- Hoist chain of 6.3 mm wire and 19 mm pitch, 21 mm across in both directions, runs through this part. It caps a coil spring threaded on the chain and lifts a limit plunger when the end of travel comes near.
- Datum: the chain's axis.
- Spring: 27 outside, 2 mm wire, below the part.
- Plunger: flat head 22 across, centred 22.8 to one side, above the part.
- The chain may swing 2.6 away from the plunger.
- On the side away from the plunger a bag's stiff edge, 20 high, lies 23 from the axis, its top 0.5 below the resting plunger's head, with loose cloth below it, and must be passed without catching.
- Force in normal use: 6 N from the plunger, up to 60 N from the spring as the chain runs on.
- Wet, gritty, knocked about.
- Two in each hoist: 10,000 a year.

The cup must reach under the plunger yet pass the bag, with the chain as its only guide. The plunger's head begins 11.8 mm from the axis. A cup of 38 mm has a flat top out to 16 mm, an overlap of 4.2 mm. Along a link's width the cup has 0.5 mm of play, but across the link, near its middle, where only its two wires stand in the hole, it has √(7.85² − 7.35²) = 2.8 mm. If the chain swings 2.6 mm away as well, that makes 5.4 mm, and the bag's edge leaves room for only 4 mm. On its way up the cup can therefore meet that edge by 1.4 mm. It does so with its round corner, which slopes at 32° there and slides aside as long as friction stays below 0.6. Gritty, zinc-plated steel can reach that, so as drawn the cup may catch, and the need to pass the bag is missed. Beside the edge the cup stands at most 4 mm off, so its flat top still reaches 0.2 mm under the plunger's head, and its round corner 3 mm further.

The hole must therefore become a cross of two slots, each 22 × 8 mm, one for either way that the links stand. Across a link the play is then (8 − 6.3)/2 = 0.85 mm. With the chain's swing that makes 3.45 mm, so the cup clears the bag's edge by 0.55 mm and keeps 0.75 mm of its flat top under the plunger's head.

The hole is 22 mm, which lets the links through but stops the spring. The cup is 11 mm high; its skirt hides the spring's last coils and keeps them from slipping off sideways.

The forces are small, so 1.5 mm DC01 sheet is enough. At 10,000 a year it is blanked, drawn and pierced in press tools. The outer corner has a 3 mm radius, which suits drawing and slides past cloth. Zinc plating keeps rust off.

The part in build123d (millimetres):

```python
"""Buffer cup. Caps the buffer spring and lifts a limit plunger; it hangs from z = 0."""

import math
from build123d import *

LINK_W = 21
CUP_D = 38
CUP_H = 11
CUP_T = 1.5
CUP_HOLE = LINK_W + 1
CUP_BEND = 1.5
UP = (Align.CENTER, Align.CENTER, Align.MIN)
CUT = Mode.SUBTRACT


def slope(degrees):
    return math.tan(math.radians(degrees))


def post(places, d, root, tip, draft=0, mode=Mode.ADD):
    """Bosses, cores or holes along z, d across at the tip and wider at the root by their draft."""
    wide = d + 2 * abs(tip - root) * slope(draft)
    with Locations(*[(*at, min(root, tip)) for at in places]):
        if draft:
            Cone(*((wide / 2, d / 2) if root < tip else (d / 2, wide / 2)), abs(tip - root), align=UP, mode=mode)
        else:
            Cylinder(d / 2, abs(tip - root), align=UP, mode=mode)


def cup_form(inset, depth):
    with BuildPart() as form:
        post([(0, 0)], CUP_D - 2 * inset, -inset, -depth)
        fillet(form.edges().group_by(Axis.Z)[-1], CUP_BEND + CUP_T - inset)
    return form.part


outside, room = cup_form(0, CUP_H), cup_form(CUP_T, CUP_H)
with BuildPart() as cup:
    add(outside)
    add(room, mode=CUT)
    post([(0, 0)], CUP_HOLE, 0, -CUP_T, mode=CUT)

result = cup.part
```
